The middle of a corner cabinet's rear needs a back that keeps the carcass square, yet lets warm air and cables out of the open shelf bay. A mains plug 40 mm across must also get out of the cupboard below the shelf.

Datum: centre line, lower edge of the cupboard floor, on the rear plane; z up.

The floor's rear edge is 16 high and reaches x = ±178. Two columns have flat rear faces from |x| = 185 to 226, up to the top's underside at z = 681. The shelf lies between z = 431 and 447. A rail across the front hides everything above z = 635. Nails 1.2 x 15 mm hold the back, driven without pilots: five into each column at |x| = 217, and four into the floor's edge at z = 8. Anti-tip straps are held by 4 mm screws that go through the back into the columns at x = ±201, z = 599. The wall screws at the straps' free ends are driven from inside the shelf bay. The carton is 500 mm wide. No weight rests on this part; 10,000 a year.

With no weight to carry, a thin sheet does: 3 mm MDF, 446 x 680 mm, painted. It stops 3 mm inside the outer edge of each column's flat face, so it can't stick out there, and 1 mm under the top.

A window 352 x 254 mm opens the shelf bay. Its head is at z = 635, level with the front rail's lower edge, so the strip above stays out of sight. The sill is at z = 381, 50 mm below the shelf, and a 40 mm plug passes under the shelf. The wall screws are reached through the same window.

Below the sill the sheet is whole for 381 mm, and this part does most of the bracing. Beside the window 47 mm remains, lying mostly on the columns.

The sheet is sawn to a rectangle, then the router cuts the window with 10 mm corners and drills two 6 mm holes. They clear the 4 mm strap screws, which bite only in the columns.

CAD program (OpenSCAD, mm):

```openscad
// Large back. Braces the carcass; its window lets cables and air out of the shelf bay and the cupboard.
//
// Drawn lying flat, with its origin on the brief's datum: y is the brief's z, and z runs rearwards.
// SHELF_Z, FLOOR_Z, WINDOW_Z and STRAP_Z are heights above the ground; BACK_Z is the datum's own height above it.

$fn = 96;

HEIGHT = 778;
BOARD = 16;  // thickness of the top, shelf and floor
STRIP_W = 46;
// upper faces
SHELF_Z = 528;
FLOOR_Z = 97;
COLUMN_X = 185;  // inner edge of a rear column
// the backs stop just under the top
BACK_T = 3;
BACK_GAP = 1;
BACK_W = 446;
WINDOW_W = 352;
// the window runs on below the shelf, so that a mains plug passes
WINDOW_R = 10;
PLUG_ROOM = 50;
BODY_H = HEIGHT - BOARD;
BACK_Z = FLOOR_Z - BOARD;
BACK_H = BODY_H - BACK_GAP - BACK_Z;
WINDOW_Z = [SHELF_Z - BOARD - PLUG_ROOM, BODY_H - STRIP_W];  // sill and head
// level with the window, through which the wall screws are reached
STRAP_Z = 680;
STRAP_BACK_HOLE_D = 6;
COLUMN_FIXING_X = COLUMN_X + 16;

module window() {
    translate([0, (WINDOW_Z[0] + WINDOW_Z[1]) / 2 - BACK_Z])
        offset(r = WINDOW_R)
            offset(delta = -WINDOW_R)
                square([WINDOW_W, WINDOW_Z[1] - WINDOW_Z[0]], center = true);
}

module back() {
    linear_extrude(height = BACK_T)
        difference() {
            translate([-BACK_W / 2, 0])
                square([BACK_W, BACK_H]);
            window();
            for (s = [-1, 1])
                translate([s * COLUMN_FIXING_X, STRAP_Z - BACK_Z])
                    circle(d = STRAP_BACK_HOLE_D);
        }
}

back();
```
